In a toy puppy's head, a sliding tongue has to push up a link that shuts the eyes. This lever turns the motion through a right angle.

Datum: the lever's axis, x from the middle of the head.

- Bearings, moulded in ABS, half in the head's frame and half in its cover, so that the lever is laid in: 3.2 mm bores, 2.6 mm long, with inner faces 27.2 mm apart.
- The tongue slides 8 mm, 13.5 mm from the axis, half to each side of plumb. Its channel is 6.6 mm wide. A coil spring of 5.2 mm inside diameter presses the lever against one wall of it, with 1 N in use and 2.2 N when the lids are held.
- The link works on an arm of 13.5 mm at right angles to the first. It is 2.4 mm thick, centred at x = 2.9, has a 3.2 mm hole, and must stay on.
- It is greased once and never serviced.

The forces are tiny, at most 2.2 N × 13.5 mm = 30 N mm, so friction and play matter more than strength. Acetal slides well on the ABS bearings and needs no bushes.

Both arms are 13.5 mm long and 3 mm thick. Over an 8 mm slide the lever swings asin(4/13.5) = 17 degrees to each side of plumb, so the finger rises and falls little in its channel. The finger is a 5 mm round, 6 mm wide, which slides on the wall as it turns. A 2 mm hole cores it, and a small nib keeps the spring's end in place.

The shaft is 26.8 mm long, which leaves 0.2 mm at each bearing face and keeps the lever from cocking. I make it a cross of 1.7 mm ribs, 6 mm across, because a solid bar would shrink unevenly. The trunnions are 3 mm.

The link's pin is 3 mm, and its end is heat-staked to a 4.4 mm head.

CAD program (build123d, mm):

```python
"""Bell crank. The finger points to -y, the arm for the link to +x; z is its axis, which the brief calls x, from the middle of the head."""

import math
from build123d import *

PIN_DRAFT = 0.6
PLAY = 0.2  # running clearance
CRANK_ARM, CRANK_T, CRANK_HUB, CRANK_SHAFT, FINGER_D, FINGER_W = 13.5, 3, 26.8, (6, 1.7), 5, 6
PIN_D = 3
LINK_T = 2.4
PIN_HEAD = (4.4, 0.8)  # staked on the pin, to keep the link on
TRUNNION = 3
JOURNAL_T = 2.6
X = Vector(1, 0, 0)
Z = Vector(0, 0, 1)
LOW = (Align.CENTER, Align.CENTER, Align.MIN)


def grown(root, tip, draft=PIN_DRAFT):
    return abs(tip - root) * math.tan(math.radians(draft))


def peg(d, root, tip):
    """A drafted round along z, d across at its tip."""
    return Solid.make_cone(d / 2 + grown(root, tip), d / 2, abs(tip - root), Plane((0, 0, root), z_dir=Z * (tip - root)))


def rib(long, wide, root, tip, corner=0, draft=PIN_DRAFT):
    """A drafted block along z, long by wide at its tip."""
    more = grown(root, tip, draft)
    with BuildPart() as block:
        with BuildSketch(Plane((0, 0, root), X, Z * (tip - root))):
            RectangleRounded(long + 2 * more, wide + 2 * more, corner + more) if corner else Rectangle(long + 2 * more, wide + 2 * more)
        extrude(amount=abs(tip - root), taper=draft)
    return block.part


def pin_end(d, head, staked):
    """The end of a pin, from z = 0 up: the head that a hot tip makes, or the plain tail of the same volume that is moulded."""
    cap = Solid.make_cone(head[0] / 2, head[0] / 2 - 0.5, head[1])
    long = cap.volume / (math.pi * d * d / 4)
    return cap if staked else peg(d - 2 * grown(0, long), 0, long)


LINK_X = CRANK_T / 2 + PLAY + LINK_T / 2
staked = True

with BuildPart() as crank:
    with BuildSketch(Plane.XY.offset(-CRANK_T / 2)):
        Polygon((-2.8, 0), (-1.1, -CRANK_ARM), (1.1, -CRANK_ARM), (2.6, -2.6), (CRANK_ARM, -2), (CRANK_ARM, 2), (0, 2.8), align=None)
        Circle(3.2)
        with Locations((CRANK_ARM, 0)):
            Circle(FINGER_D / 2)
    extrude(amount=CRANK_T)
    with Locations((0, -CRANK_ARM)):
        Cylinder(FINGER_D / 2, FINGER_W)
    with BuildSketch():  # nib that keeps the end of the lid spring
        SlotCenterPoint((-FINGER_D / 2 + 0.5, -CRANK_ARM), (-FINGER_D / 2 - 0.2, -CRANK_ARM), 1.6)
    extrude(amount=1, both=True)
    add([rib(*CRANK_SHAFT[::turn], 0, side * CRANK_HUB / 2) for side in (1, -1) for turn in (1, -1)])  # cross-ribbed shaft
    Cylinder(TRUNNION / 2, CRANK_HUB + 2 * (JOURNAL_T + PLAY))
    with Locations((CRANK_ARM, 0, CRANK_T / 2)):
        Cylinder(PIN_D / 2, LINK_T + 2 * PLAY, align=LOW)
    chamfer(crank.edges().group_by(Axis.Z)[0] + crank.edges().group_by(Axis.Z)[-1], 0.3)
    with Locations((CRANK_ARM, 0, LINK_X + LINK_T / 2 + PLAY)):
        add(pin_end(PIN_D, PIN_HEAD, staked))
    with Locations((0, -CRANK_ARM)):
        Cylinder(1, FINGER_W, mode=Mode.SUBTRACT)

result = crank.part
```
